Each of the hand's five fingertips has a soft silicone pad, and this is the stiff piece inside it. One design serves all five digits: 125 a year. The silicone is cast round it.

Datum: the shoulder of the metal link, x outward along the link, z to the palm side.

- From the shoulder stands a tenon, 6 mm in diameter and 6 mm long, with two flats 4.4 mm apart. A 2.2 mm tapping screw comes out of its end and reaches x = 13.
- The shortest pad is round in section. Its radius is 7.7 mm at x = 0, 6.6 at 15, 7.4 at 25 and 4.7 at 33.5; its centre line rises to z = 0.1, 3.1 and 5.4 at the last three, and it ends at x = 35.8. Leave at least 1.2 mm of silicone all round.

A pinch presses up to 5 N on the pad at x = 30. The pad must not turn on the link or pull off.

The load is small: 5 N acting 15 mm beyond the slimmest section, 9.6 mm across, gives under 1 MPa. So strength does not choose the material; shape does. A bent body with a flatted socket inside is easily printed in PA12 powder, and at 125 a year it needs no tool.

The core follows the pad's bend of 18 degrees, so the rubber stays even: about 1.4 mm at the root and 2 to 2.5 mm under the pad. It narrows from 12.6 mm at the shoulder to 9.6 mm at x = 15, then swells to 10 mm. Bend and waist help to hold the silicone, but they are not enough: the swell stands only 0.2 mm proud of the waist, and silicone does not bond to bare PA12. So the core's outside is coated with a silicone primer for polyamide before the pad is cast. The bond covers about 1000 mm², over which 5 N comes to only 0.005 MPa.

The socket copies the tenon with 0.25 mm all round, but with that gap the tip can turn about 7.5 degrees either way before the flats bear. The screw's clamping resists this only until the PA12 creeps. So the socket's flats are smeared with epoxy when the tip is screwed on, and it sets in the gap. A push of 5 N sideways on the pad's face, 12 mm off the link's axis, is 60 N mm and presses the flats with under 4 MPa, which PA12 and epoxy bear easily. Wax on tenon, shoulder and screw lets a worn pad come off again. Beyond the socket a 1.7 mm pilot hole runs on to x = 15. The tapping screw cuts its own thread there over nearly 7 mm and still has 2 mm to spare.

The part in CadQuery (millimetres):

```python
"""Tip core. The origin lies 12 mm inside the link, so the link's shoulder is at x = 12.
Its outside is primed before the silicone is cast round it."""

import math

import cadquery as cq

PRINT_GAP = 0.25
TIP_L = 12
TENON_D = 6
TENON_W = 4.4
TENON_L = 6
CORE = [(12, 0, 0, 6.3), (17, 0, 0, 6.1), (22, 0, 2, 5.4), (27, 0.3, 8, 4.8), (32, 1.4, 15, 5), (37, 3, 18, 5), (41, 4.3, 18, 4.2), (43.5, 5.1, 18, 2.7), (44.3, 5.4, 18, 1.2)]


def tip_body(sections):
    """A smooth solid through round sections that follow the bend of the tip."""
    wires = []
    for x, z, lean, radius in sections:
        c, s = math.cos(math.radians(lean)), math.sin(math.radians(lean))
        plane = cq.Plane(origin=(x, 0, z), xDir=(-s, 1, c), normal=(c, 0, s))
        wires.append(cq.Workplane(plane).circle(radius).val())
    return cq.Workplane(obj=cq.Solid.makeLoft(wires))


def core_socket():
    """The room in a tip core for tenon and screw. Epoxy fills the gap at the tenon's flats."""
    depth = TENON_L + PRINT_GAP
    flats = cq.Workplane("YZ", origin=(TIP_L, 0, 0)).rect(TENON_W + 2 * PRINT_GAP, 2 * TENON_D).extrude(depth)
    screw = cq.Workplane("YZ", origin=(TIP_L, 0, 0)).circle(1.7 / 2).extrude(15)
    return (
        cq.Workplane("YZ", origin=(TIP_L, 0, 0))
        .circle(TENON_D / 2 + PRINT_GAP)
        .extrude(depth)
        .intersect(flats)
        .union(screw)
    )


result = tip_body(CORE).cut(core_socket())
```
